Five belt pulleys in each robot track module are split at mid-width into identical halves, 6,000 halves a year, so that they close over the belt's guide. The belt is H section, 12.7 mm pitch, 50.8 mm wide, with a centre guide 6 mm wide and 4 mm high, and one turn must move it 254 mm. Measured from the joint, a 28.575 x 9.525 mm ball bearing ends flush at 26 mm and a 14 mm fixed sleeve runs inward from it; six 10-24 x 31.75 mm screws on a 47.625 mm circle join the halves, and six more from outside must be able to hold a sprocket spacer that rests at 24 mm and centres on a 34 mm hub. Loads are 1,030 N of shock from the floor, 396 N of belt pull and 478 N of chain pull, indoors.

Twenty teeth give the 254 mm. At this volume one mould pays, and polycarbonate stands the knocks. Every surface draws along the axis, so the tool needs no slides.

Six tall bosses, with 4.1 mm pilot holes, alternate with six low ones that have clearance holes. Turned over, a half puts its low bosses on its twin's tall ones. The six joining screws all go in from the sprocket's side, through that half's low bosses, and reach 20.75 mm into its twin's tall ones. That half's own tall bosses, which end at 24 mm, stay free for the sprocket's screws. Two spigots and two sockets let the halves close only with their teeth in line.

The rim is pocketed under each tooth to keep the wall even. Ribs fan out from the tall bosses so that every tooth has one beside it. Necks with 4 mm flank radii carry the chain's pull from the bosses to the hub.

The joint side is cut back for the guide, with 0.4 mm of play. The bearing seat is bored after moulding, 0.09 mm under the bearing's size, for a press fit, with a shoulder 0.1 mm behind the bearing.

The part in CadQuery (millimetres):

```python
"""Pulley half. z = 0 is the joint. Turned over about x, its low bosses and spigots meet its twin's tall bosses and sockets."""

from math import atan2, cos, degrees, pi, radians, sin, tan
import cadquery as cq

BELT_PITCH = 12.7
CORD_DEPTH = 0.686
FLANK_ANGLE = 20
GUIDE_H = 4
PULLEY_TEETH, GROOVE_DEPTH, GROOVE_FLOOR, GROOVE_ROOT_R, TOOTH_TIP_R, TOOTH_CROWN = 20, 3.05, 4.3, 1.2, 1.6, 0.2
HALF_W, DRAFT, SHORT_DRAFT, ROOT_R = 26, 0.6, 2, 0.7
RIM_IN_R, LOBE_AT_R, LOBE_R = 33.2, 33.4, 2.6
WEB_Z, WALL, RIB_T, RIB_TOP, GUIDE_PLAY = 3.4, 2.8, 2.6, 23.5, 0.4
RIB_ROOT_AT_R, RIB_ROOT_R, RIB_FOOT_AT_R, RIB_FOOT_W = 32.6, 1.6, 33.6, 11
HUB_D, SEAT_GRIP, SEAT_PLAY, SHOULDER_D, SHOULDER_H, SLEEVE_HOLE_D = 34, 0.09, 0.1, 24.5, 1, 14.9
BOLT_CIRCLE, BOLTS, BOSS_STAGGER = 47.625, 6, 15
BOSS_D, TALL_BOSS_TOP, LOW_BOSS_TOP, PILOT_D, CLEAR_D = 9.8, 24, 11, 4.1, 5.2
NECK_W, NECK_AT_R, NECK_FLANK_R = 7.8, 19.5, 4
NECK_CORE_D, NECK_CORE_AT_R, NECK_CORE_TOP = 2.8, 17.6, 20.5
SPIGOT_D, SPIGOT_H, SOCKET_D, SOCKET_H = 7.6, 1.6, 7.8, 1.9
BEARING_D = 28.575
BEARING_W = 9.525
LEAD_IN = 0.5
PITCH_R = PULLEY_TEETH * BELT_PITCH / (2 * pi)
PULLEY_R = PITCH_R - CORD_DEPTH
SEAT_DEPTH = BEARING_W + SEAT_PLAY


def heading(a, b):
    return degrees(atan2(b[1] - a[1], b[0] - a[0]))


def polar(centre, radius, angle):
    return centre[0] + radius * cos(radians(angle)), centre[1] + radius * sin(radians(angle))


def cone(bottom_r, top_r, height, z=0):
    """A cone on the z axis, with its bottom at this z."""
    return cq.Workplane(obj=cq.Solid.makeCone(bottom_r, top_r, height, cq.Vector(0, 0, z)))


def ring(body, radius, count, start_angle=0):
    """Copies of a body, evenly spaced and turned about the z axis."""
    shape = body.val()
    return cq.Workplane("XY").polarArray(radius, start_angle, 360, count).eachpoint(lambda loc: shape.moved(loc))


def rounded_polygon(corners):
    points = [corner[:2] for corner in corners]
    face = cq.Sketch().polygon(points + points[:1])
    for x, y, r in corners:
        if r:
            face = face.vertices(cq.selectors.NearestToPointSelector((x, y, 0))).fillet(r).reset()
    return face


def guide_flank():
    """The half of the guide's groove that a pulley half has: (radius, z) at its floor and at the tooth tips."""
    depth = GUIDE_H + GUIDE_PLAY
    return (PULLEY_R - depth, WEB_Z - depth * tan(radians(FLANK_ANGLE))), (PULLEY_R, WEB_Z)


def pulley_grooves():
    """The grooves, drawn at the outer face, where the draft has opened them most."""
    opened, flank = (HALF_W - WEB_Z) * tan(radians(DRAFT)), radians(FLANK_ANGLE)
    floor = GROOVE_FLOOR / 2 + opened * (1 - sin(flank)) / cos(flank)
    lip = GROOVE_DEPTH - TOOTH_CROWN
    mouth = floor + lip * tan(flank)
    side = [(0, floor, GROOVE_ROOT_R), (lip, mouth, TOOTH_TIP_R), (lip, mouth + TOOTH_TIP_R, 0), (2 * GROOVE_DEPTH, mouth + TOOTH_TIP_R, 0)]
    outline = rounded_polygon([(x, -y, r) for x, y, r in side] + side[::-1])
    groove = cq.Workplane("XY", origin=(0, 0, HALF_W)).placeSketch(outline).extrude(-HALF_W, taper=DRAFT)
    return ring(groove, PULLEY_R - GROOVE_DEPTH - opened, PULLEY_TEETH, 180 / PULLEY_TEETH)


def core_pin(radius, depth):
    """A round pocket with draft, and with a radius at its floor."""
    return cone(radius - depth * tan(radians(DRAFT)), radius, depth).edges("<Z").fillet(ROOT_R)


def rim_rib(boss):
    """A rib's outline, from a tall boss at this angle to the groove on +x. Its flanks curve out into the rim, and leave no notch there."""
    centre = polar((0, 0), BOLT_CIRCLE / 2, boss)
    way = heading(centre, (RIM_IN_R, 0))

    def flank(s):
        x, y = polar(centre, RIB_T / 2, way + 90 * s)
        return [(x, y, 0), (RIB_ROOT_AT_R, y + (RIB_ROOT_AT_R - x) * tan(radians(way)), RIB_ROOT_R), (RIB_FOOT_AT_R, s * RIB_FOOT_W / 2, 0)]

    return rounded_polygon(flank(-1) + flank(1)[::-1])


def rim_ribs(lobe):
    """Two ribs fan out from each tall boss to the grooves on either side of it, so that every tooth has a rib beside it. They run out into the lobes"""
    tooth = 360 // PULLEY_TEETH
    outlines = {groove: rim_rib(boss - groove) for boss in range(-BOSS_STAGGER, 180 - BOSS_STAGGER, 360 // BOLTS)
                for groove in range(tooth // 2 - 180, 180, tooth) if 0 < abs(boss - groove) <= tooth}
    ribs = cq.Workplane("XY")
    for groove, outline in outlines.items():
        rib = cq.Workplane("XY").placeSketch(outline).extrude(RIB_TOP - WEB_Z - WALL, taper=DRAFT)
        ribs = ribs.union(ring(rib, 0, 2, groove))
    return ribs.cut(ring(lobe, LOBE_AT_R, PULLEY_TEETH))


def boss_neck():
    """The outline between the hub and a tall boss on +x. It takes the chain's pull to the bearing, and its flanks curve out into both"""
    flanks = [(NECK_AT_R, s * (NECK_W / 2 + NECK_FLANK_R)) for s in (-1, 1)]
    return (
        cq.Sketch()
        .polygon([(0, 0), flanks[0], (BOLT_CIRCLE / 2, 0), flanks[1], (0, 0)])
        .push(flanks)
        .circle(NECK_FLANK_R, mode="s")
        .reset()
    )


lean, steep = tan(radians(DRAFT)), tan(radians(SHORT_DRAFT))
web_top, seat_z = WEB_Z + WALL, HALF_W - SEAT_DEPTH
(floor_r, floor_z), tip = guide_flank()
skirt_r, seat_r, pocket = floor_r - WALL, (BEARING_D - SEAT_GRIP) / 2, HALF_W - web_top
grooves, well, lobe = pulley_grooves(), core_pin(RIM_IN_R, pocket), core_pin(LOBE_R, pocket)
ribs, neck_core = rim_ribs(lobe), core_pin(NECK_CORE_D / 2, NECK_CORE_TOP)

# Rim, its grooves, and the pocket that keeps its wall even under each tooth
part = (
    cq.Workplane("XZ")
    .polyline([(0, WEB_Z), (skirt_r - WEB_Z * steep, WEB_Z), (skirt_r, 0), (floor_r - floor_z * steep, 0), (floor_r, floor_z), tip,
               (PULLEY_R - (HALF_W - WEB_Z) * lean, HALF_W), (0, HALF_W)])
    .close()
    .revolve(360, (0, 0, 0), (0, 1, 0))
    .cut(grooves)
    .cut(well.translate((0, 0, web_top)))
    .cut(ring(lobe.translate((0, 0, web_top)), LOBE_AT_R, PULLEY_TEETH))
)

# Hub and bosses, above and below the web
for d, circle, count, angle, top in ((HUB_D, 0, 1, 0, HALF_W), (BOSS_D, BOLT_CIRCLE, BOLTS, -BOSS_STAGGER, TALL_BOSS_TOP), (BOSS_D, BOLT_CIRCLE, BOLTS, BOSS_STAGGER, LOW_BOSS_TOP)):
    root = d / 2 + (top - web_top) * lean
    part = part.union(ring(cone(root - WEB_Z * steep, root, WEB_Z), circle / 2, count, angle))
    part = part.union(ring(cone(root, d / 2, top - web_top, web_top), circle / 2, count, angle))
part = (
    part.edges()
    .filter(lambda e: e.geomType() == "CIRCLE" and e.IsClosed() and WEB_Z - 0.01 < e.Center().z < web_top + 0.01)
    .fillet(ROOT_R)
)

# A neck joins each tall boss to the hub, and ribs tie it to the rim under two grooves
neck = cq.Workplane("XY", origin=(0, 0, web_top)).placeSketch(boss_neck()).extrude(TALL_BOSS_TOP - web_top, taper=DRAFT)
part = part.union(ring(neck, 0, BOLTS, -BOSS_STAGGER)).union(ribs.translate((0, 0, web_top)))

# The necks are cored from the joint side, and stay solid at the top, where the chain's pull crosses
neck_core = neck_core.rotate((0, 0, 0), (1, 0, 0), 180).translate((0, 0, NECK_CORE_TOP))
part = part.cut(ring(neck_core, NECK_CORE_AT_R, BOLTS, -BOSS_STAGGER))

# Bearing seat: the bearing is pressed in flush, and is caught between this shoulder and its axle spacer; a web keeps the sleeve near the axis
under = seat_z - SHOULDER_H - WALL
seat = (
    cq.Workplane("XZ")
    .polyline([(0, 0), (seat_r + under * lean, 0), (seat_r, under), (SLEEVE_HOLE_D / 2, under), (SLEEVE_HOLE_D / 2 + WALL * steep, seat_z - SHOULDER_H),
               (SHOULDER_D / 2 - SHOULDER_H, seat_z - SHOULDER_H), (SHOULDER_D / 2, seat_z), (seat_r, seat_z), (seat_r, HALF_W - LEAD_IN),
               (seat_r + LEAD_IN, HALF_W), (0, HALF_W)])
    .close()
    .revolve(360, (0, 0, 0), (0, 1, 0))
)
part = part.cut(seat)

# Two spigots and two sockets let the halves close only with their teeth in line
spigot = cone(SPIGOT_D / 2 - SPIGOT_H * steep, SPIGOT_D / 2, SPIGOT_H, -SPIGOT_H)
socket = cone(SOCKET_D / 2, SOCKET_D / 2 - SOCKET_H * steep, SOCKET_H)
part = part.union(ring(spigot, BOLT_CIRCLE / 2, 2, BOSS_STAGGER)).cut(ring(socket, BOLT_CIRCLE / 2, 2, -BOSS_STAGGER))

clearance = cone(CLEAR_D / 2 + (LOW_BOSS_TOP + SPIGOT_H) * lean, CLEAR_D / 2, LOW_BOSS_TOP + SPIGOT_H, -SPIGOT_H)
part = part.cut(ring(clearance, BOLT_CIRCLE / 2, BOLTS, BOSS_STAGGER))

waist = TALL_BOSS_TOP / 2
upper_pilot = cone(PILOT_D / 2, PILOT_D / 2 + waist * lean, waist, waist)
lower_pilot = cone(PILOT_D / 2 + waist * lean, PILOT_D / 2, waist)
part = part.cut(ring(upper_pilot, BOLT_CIRCLE / 2, BOLTS, -BOSS_STAGGER)).cut(ring(lower_pilot, BOLT_CIRCLE / 2, BOLTS, -BOSS_STAGGER))

result = part
```
